Design the guard over the upper lift drive of a small forklift robot, 300 a year. It stands on the rear face of a 10 mm steel wall, which may be tapped anywhere beyond 135 mm from the centreline. Distances run backwards from that face, sideways from the centreline and up from the floor.

Inside are a shelf that reaches 105 mm back, and a motor that reaches 91 mm back and 816 mm up. Two fork plates also rise inside, out to 127 mm each side.

Outside, the moving heel passes the guard: its sides lie between 134 and 140 mm from the centreline and end 10 mm short of the wall, and the edge of its top is 112 mm back. A cross plate joins heel and inner plates. At the very top of its travel it reaches 423 mm up, and nothing may stand in its way.

Technicians remove the guard to reach the motor. It carries no load but must not rattle or flex into the fork.

The guard's walls have to run in a narrow lane between parts that stand still and parts that move. That calls for thin sheet with accurate bends: 1.5 mm DC01, laser-cut, bent and powder coated.

The front's outer face is 108 mm from the wall. That leaves 1.5 mm to the shelf inside and 4 mm to the heel outside. The sides are 131 mm from the centreline, 3 mm inside the heel and 2.5 mm outside the rising plates. The lower edge is at 432 mm, 9 mm above the cross plate at its highest.

Two flanges turn outward along the wall, each with two 6 mm holes for M5 screws, at 450 and 805 mm. All four are reached from behind. The top is folded from the front towards the wall at 835 mm, clear of the motor, and is left 3 mm short of each side, so the corners need no welding. The blank's cut edges are drawn with a 0.2 mm break, brushed while it is flat.

CAD program (CadQuery, mm):

```python
"""Lift cover. x runs forward, with the wall's rear face at x = 30; y runs from the centreline and z up from the floor."""

import cadquery as cq

SIDES = (-1, 1)
REAR = 30
EDGE_BREAK = 0.2  # large laser-cut blanks are brushed along their outline
STROKE = 150
YOKE_Z1 = 270
OVERRUN = 3
HOOD_X, HOOD_HALF, HOOD_Z1, HOOD_T, HOOD_SCREW_Y, HOOD_SCREW_Z = -78, 131, 835, 1.5, 146, (450, 805)
HOOD_Z0 = YOKE_Z1 + STROKE + OVERRUN + 9  # 9 above the cross plate at the very top of its travel

t = HOOD_T
r_in = 2  # inside and outside radius of the bends
r_out = r_in + t

# front, side walls and screw flanges
walls = (
    cq.Workplane("XY", origin=(0, 0, HOOD_Z0))
    .moveTo(HOOD_X, 0)
    .lineTo(HOOD_X, HOOD_HALF - r_out)
    .tangentArcPoint((r_out, r_out))
    .lineTo(REAR - t - r_in, HOOD_HALF)
    .tangentArcPoint((r_in, r_in))
    .lineTo(REAR - t, HOOD_SCREW_Y + 10)
    .lineTo(REAR, HOOD_SCREW_Y + 10)
    .lineTo(REAR, HOOD_HALF - t + r_out)
    .tangentArcPoint((-r_out, -r_out))
    .lineTo(HOOD_X + t + r_in, HOOD_HALF - t)
    .tangentArcPoint((-r_in, -r_in))
    .lineTo(HOOD_X + t, 0)
    .close()
    .extrude(HOOD_Z1 - HOOD_Z0 - 4.5)
    .mirror("XZ", union=True)
)

# top, bent back from the front
top = (
    cq.Workplane("XZ")
    .moveTo(HOOD_X, HOOD_Z1 - 20)
    .lineTo(HOOD_X, HOOD_Z1 - r_out)
    .tangentArcPoint((r_out, r_out))
    .lineTo(REAR - 1, HOOD_Z1)
    .lineTo(REAR - 1, HOOD_Z1 - t)
    .lineTo(HOOD_X + t + r_in, HOOD_Z1 - t)
    .tangentArcPoint((-r_in, -r_in))
    .lineTo(HOOD_X + t, HOOD_Z1 - 20)
    .close()
    .extrude(HOOD_HALF - 4.5, both=True)
)


def is_cut(face):
    """True for the narrow faces left by the laser, false for the sheet's skin."""
    return 2 * face.Area() < t * sum(edge.Length() for edge in face.Edges())


# break the outline on both skins, but not the short corners through the sheet
hood = (
    walls.union(top)
    .faces()
    .filter(is_cut)
    .edges()
    .filter(lambda edge: abs(edge.Length() - t) > 0.01)
    .chamfer(EDGE_BREAK)
)

result = (
    hood.copyWorkplane(cq.Workplane("YZ", origin=(REAR, 0, 0)))
    .pushPoints([(s * HOOD_SCREW_Y, z) for s in SIDES for z in HOOD_SCREW_Z])
    .hole(6, HOOD_T)
)
```
